Design the large gear of the spur stage that turns a palletizing robot about its base. It drives the hollow centre gear of a reducer. Heights are from the centre gear's flange.

- Centre gear: flange 142 mm across, spigot 96 x 3.5 mm, six M8 threads on a 124 mm circle.
- Pinion: module 2, 36 teeth, 20°, axis 175 mm away, teeth from −2 to 24 mm.
- Support bearing 100 x 125 x 13 mm, from 27 to 40 mm, free to float endways in the housing.
- A fixed tube of 80 mm passes through the middle.
- Chamber: 290 mm across, roof at 28 mm except over the bearing.
- 176 N m peak at 640 rpm, in grease, reversing every few seconds.
- 150 a year.

The 175 mm centre distance and module 2 fix the count: 175 teeth in all, less 36, gives 139. The tip circle is 282 mm, which leaves 4 mm to the chamber wall.

The tooth force is 176 / 0.139 = 1270 N. On a 22 mm face that is light bending, but the teeth reverse constantly, so they are 42CrMo4, hobbed from a forged ring and induction-hardened. The pinion's teeth overlap them by 2 mm on each side.

A 96 mm pilot, 4 mm deep, centres the wheel on its spigot. Above the teeth a 106 mm shoulder carries the bearing at 27 mm, and the 100 mm seat ends level with it. Pilot and seat are ground, because their run-out would show in the mesh. The 86 mm bore clears the fixed tube by 3 mm.

The bearing covers the screws, so their heads are sunk 8.5 mm and must be tightened before it goes on.

The part in FreeCAD (millimetres):

```python
"""J1 wheel.

It is drawn with the centre gear's flange at z = 0. WHEEL_Z, J1_ROOF and J1_BEARING_Z are heights above the robot's floor.
"""

from math import acos, cos, degrees, radians, sin, tan

import FreeCAD as App
import Part
from FreeCAD import Vector

LEAD_IN = 0.8
CLEARANCE = {3: 3.4, 4: 4.5, 5: 5.5, 6: 6.6, 8: 9, 10: 11, 12: 13.5, 16: 17.5}
HEAD = {3: 5.5, 4: 7, 5: 8.5, 6: 10, 8: 13, 10: 16, 12: 18, 16: 24}


def polar(r, angle):
    return Vector(r * cos(radians(angle)), r * sin(radians(angle)), 0)


def ring(d, count, start=0):
    return [polar(d / 2, start + 360 * k / count) for k in range(count)]


O_RING_DEPTH = 2
MODULE = 2
WHEEL_TEETH = 139
BACKLASH = 0.12
WHEEL_Z, WHEEL_T, WHEEL_BORE, WHEEL_PILOT = 306, 22, 86, (96, 4)
WHEEL_SCREWS = ring(124, 6)
J1_ROOF, J1_FLOAT = 334, 1                              # of the gear chamber; room over the wheel's bearing, which floats
J1_BEARING, J1_BEARING_Z = (100, 125, 13), J1_ROOF - J1_FLOAT               # 61820


def turned(profile):
    """A solid of revolution about Z from (radius, z) corners."""
    points = [Vector(r, 0, z) for r, z in profile]
    section = Part.Face(Part.makePolygon(points + points[:1]))
    return section.revolve(Vector(0, 0, 0), Vector(0, 0, 1), 360)


def clear(spots, m, depth, sunk):
    """Counterbored clearance holes from z = depth down to z = 0."""
    tools = []
    for spot in spots:
        tools.append(Part.makeCylinder(CLEARANCE[m] / 2, depth, spot))
        tools.append(Part.makeCylinder((HEAD[m] + 1.5) / 2, sunk, spot + Vector(0, 0, depth - sunk)))
    return tools


def lead_in(top, depth):
    """Every step of a bore has one, except the shallow step for an O-ring."""
    return LEAD_IN * (depth - top > O_RING_DEPTH + 0.1)


def bore(steps):
    """A stepped bore about Z, up from z = 0: (diameter, depth) from the mouth inward."""
    profile, top = [(0, 0)], 0
    for d, depth in steps:
        profile.append((d / 2 + lead_in(top, depth), top))
        if lead_in(top, depth):
            profile.append((d / 2, top + LEAD_IN))
        profile.append((d / 2, depth))
        top = depth
    return turned(profile + [(0, top)])


def stepped(steps, z0=0, edge=0.5):
    """The outline of a shaft from (diameter, length) steps, with every outer edge broken."""
    profile, z = [], z0
    for k, (d, length) in enumerate(steps):
        rises = k == 0 or steps[k - 1][0] < d
        falls = k == len(steps) - 1 or steps[k + 1][0] < d
        profile += [(d / 2 - edge, z), (d / 2, z + edge)] if rises else [(d / 2, z)]
        z += length
        profile += [(d / 2, z - edge), (d / 2 - edge, z)] if falls else [(d / 2, z)]
    return profile


def shaft(steps, z0=0, edge=0.5):
    profile = stepped(steps, z0, edge)
    return turned([(0, z0), *profile, (0, profile[-1][1])])


def gear_outline(teeth):
    """Involute teeth of 20 degrees; one tooth stands on +X."""
    pitch, pressure = MODULE * teeth / 2, radians(20)
    base, root, tip = pitch * cos(pressure), pitch - 1.25 * MODULE, pitch + MODULE

    def half(r):
        a = acos(min(base / r, 1))
        return 90 / teeth + degrees(tan(pressure) - pressure - tan(a) + a - BACKLASH / (2 * pitch))

    edges = []
    for k in range(teeth):
        a = 360 * k / teeth
        rising = [polar(r, a - half(r)) for r in (root, pitch, tip)]
        falling = [polar(r, a + half(r)) for r in (tip, pitch, root)]
        edges += [Part.Arc(*rising).toShape(),
                  Part.LineSegment(rising[-1], falling[0]).toShape(),
                  Part.Arc(*falling).toShape(),
                  Part.LineSegment(falling[-1], polar(root, a + 360 / teeth - half(root))).toShape()]
    return Part.Face(Part.Wire(edges))


WHEEL_HUB = [(J1_BEARING[0] + 6, J1_BEARING_Z - WHEEL_Z - WHEEL_T), (J1_BEARING[0], J1_BEARING[2])]
WHEEL_L = WHEEL_T + sum(l for d, l in WHEEL_HUB)
WHEEL_SEAT = [WHEEL_PILOT, (WHEEL_BORE, WHEEL_L)]
WHEEL_HOLES = clear(WHEEL_SCREWS, 8, WHEEL_T, 8.5)

wheel = gear_outline(WHEEL_TEETH).extrude(Vector(0, 0, WHEEL_T))
wheel = wheel.fuse(shaft([(WHEEL_HUB[0][0], WHEEL_HUB[0][1] + 1), WHEEL_HUB[1]], WHEEL_T - 1)).removeSplitter()
wheel = wheel.cut(bore(WHEEL_SEAT))
wheel = wheel.cut(WHEEL_HOLES)

result = wheel
Part.show(result)
```
